Close the open front of a small water motor. The housing is round, about 119 mm across at its front face, with a 98 mm opening. Six M5 threads, 10 mm deep, stand on a 54.5 mm radius, the first straight above the centre and the rest every 60 degrees.

A rubber gasket, 121 mm outside and 97 mm inside, goes between and is squeezed to 1.25 mm. The screws are M5 × 12 pan heads. The impeller stays inside the housing, so the inner side only has to be flat.

Spent water leaves freely through a 1 in drain, so allow 0.1 bar inside. The motor hangs indoors in a damp room and is opened now and then for cleaning. Quantity: 1,200 a year.

With so little pressure the closure can be a flat disc. It is laser cut from 3 mm aluminium 5052, which stands the damp, then tumbled and painted.

The pressure gives 1.24 × 0.01 × (49 / 3)² = 3.3 MPa, so strength doesn't set the thickness. What matters is pressing evenly on the gasket between screws that stand 54.5 mm apart. That needs a leak check on the first ones, as 3 mm is thin for such a pitch. Of each 12 mm screw, 12 − 3 − 1.25 = 7.75 mm is left in the thread, clear of its end.

The disc is 121 mm across, the same as the gasket, and covers it fully. The six holes are 5.5 mm for easy fitting. They leave 3.25 mm to the rim, more than the sheet's thickness, so the laser cuts them cleanly.

CAD program (FreeCAD, mm):

```python
"""Motor lid."""

import math
import FreeCAD as App
import Part
from FreeCAD import Vector

MOTOR_R = 60.5
SCREW_R = 54.5
LID_T = 3
LID_HOLE = 5.5
LID_SCREWS = [(SCREW_R * math.sin(k * math.pi / 3), SCREW_R * math.cos(k * math.pi / 3)) for k in range(6)]

lid = Part.makeCylinder(MOTOR_R, LID_T)
holes = [Part.makeCylinder(LID_HOLE / 2, LID_T + 2, Vector(x, y, -1)) for x, y in LID_SCREWS]
lid = lid.cut(holes)

result = lid
Part.show(result)
```
